A floppy drive needs a holder on the open top deck of a robot. Only one is wanted. Measure from the middle of its inner end, on the deck: x across, y towards the drive's face, z up.

The drive weighs 0.4 kg and is 101.6 mm wide and 25.4 mm high. Its back is at y = 20, its underside at z = 6, and it has M3 threads below at x = ±47, y = 60 and 130. The deck has 7 mm holes under those four places.

Deck screws, M3, come up from below at x = 0, y = 35 and 120; nobody can reach a nut above them once the drive is in. Another screw's head, 5.6 mm across, stands on the deck at (-3, 148.5).

Keep to the 5.25 inch bay outline: 146 mm wide, at most 41.3 high, side holes for M3 at y = 36.6 and 115.8, z = 11 and 22.5. A snap-on bezel closes the end at y = 162 and needs a catch near each corner.

A U-shaped channel gives the bay outline with two bends: 146 mm wide, 162 long and 40 high. I use 1 mm galvanised steel. It is stiff enough for a 0.4 kg drive, needs no paint and takes clinched fasteners.

Four through standoffs are clinched into 5.4 mm holes in the floor and lift the drive to z = 6. Its screws go in from below, and their heads drop into the deck's 7 mm holes, so the cradle lies flat. Two clinch nuts in 4.2 mm holes take the deck screws, which then need no hand inside. A 14 mm hole clears the screw head on the deck.

For the bezel there is a 5 x 4 mm window high in each side wall and a window in each floor corner, all near the front end.

The side holes are 3.4 mm. The walls also have two 13 mm holes each, and two slots along each bend. All holes are cut in the flat sheet, the clinch holes too: they lie 21 mm or more from the bends, so bending doesn't alter their size.

The model, in FreeCAD:

```python
"""Drive cradle."""

import FreeCAD as App
import Part
from FreeCAD import Vector

M3_CLEAR = 3.4
CLINCH_HOLE = 4.2
SIDES = (-1, 1)  # towards -x and +x
DECK_L = 400
DECK_W = 320
GAUGE = 11.5  # from the deck's edge to its line of screws
SIDE_LINE = DECK_W / 2 - GAUGE
DECK_SCREW_X = 120
CRADLE_X, CRADLE_W, CRADLE_L, CRADLE_H, CRADLE_T = 123, 146, 162, 40, 1  # 5.25 inch bay
CRADLE_HOLE_Y, CRADLE_HOLE_Z = (36.6, 115.8), (11, 22.5)
CRADLE_ACCESS_Y, CRADLE_ACCESS_Z, CRADLE_ACCESS_D = (81, 141), 13.5, 13
CRADLE_SLOT_Y, CRADLE_SLOT = (37, 115.5), (18.5, 4)
CATCH_Y, CATCH_Z, CATCH = 155, 35.5, (5, 4)
FLOOR_CATCH = (11, 8, 2)  # window in the floor's corner: in from the wall, long, up the wall
FLOOR_CATCH_Y = CATCH_Y + (CATCH[0] - FLOOR_CATCH[1]) / 2
DISK_HOLES = [(a * 47, y) for a in SIDES for y in (60, 130)]
DISK_SPACER_D = 5.4
CRADLE_NUTS = [(0, 35), (0, 120)]

X, Z = Vector(1, 0, 0), Vector(0, 0, 1)


def rounded_block(width, bottom, radius):
    """A block from the given bottom up to the cradle's top, its long bottom edges rounded."""
    block = Part.makeBox(width, CRADLE_L, CRADLE_H - bottom, Vector(-width / 2, 0, bottom))
    edges = [e for e in block.Edges
             if abs(e.CenterOfMass.z - bottom) < 1e-6 and abs(e.CenterOfMass.y - CRADLE_L / 2) < 1e-6]
    return block.makeFillet(radius, edges)


def drilled(d, spots, axis):
    """Cylinders for through holes."""
    return [Part.makeCylinder(d / 2, 2 * DECK_L, Vector(*spot) - axis * DECK_L, axis) for spot in spots]


def window(x, y, size):
    """A box centred on x and y, standing on the cradle's underside."""
    return Part.makeBox(*size, Vector(x - size[0] / 2, y - size[1] / 2, 0))


CRADLE_RELIEFS, CRADLE_RELIEF_D = [(DECK_SCREW_X - CRADLE_X, SIDE_LINE)], 14  # round the deck's screw

# sheet bent with an inside radius of its thickness
channel = rounded_block(CRADLE_W, 0, 2 * CRADLE_T).cut(
    rounded_block(CRADLE_W - 2 * CRADLE_T, CRADLE_T, CRADLE_T))

cuts = drilled(M3_CLEAR, [(0, y, z) for y in CRADLE_HOLE_Y for z in CRADLE_HOLE_Z], X)
cuts += drilled(CRADLE_ACCESS_D, [(0, y, CRADLE_ACCESS_Z) for y in CRADLE_ACCESS_Y], X)
cuts.append(Part.makeBox(2 * DECK_L, *CATCH,
                         Vector(-DECK_L, CATCH_Y - CATCH[0] / 2, CATCH_Z - CATCH[1] / 2)))
for s in SIDES:
    for y in CRADLE_SLOT_Y:
        cuts.append(window(s * CRADLE_W / 2, y, (2 * CRADLE_SLOT[1], CRADLE_SLOT[0], CRADLE_SLOT[1])))
    cuts.append(window(s * CRADLE_W / 2, FLOOR_CATCH_Y, (2 * FLOOR_CATCH[0], *FLOOR_CATCH[1:])))
cuts += drilled(DISK_SPACER_D, DISK_HOLES, Z)
cuts += drilled(CLINCH_HOLE, CRADLE_NUTS, Z)
cuts += drilled(CRADLE_RELIEF_D, CRADLE_RELIEFS, Z)

result = channel
for tool in cuts:
    result = result.cut(tool)
Part.show(result)
```
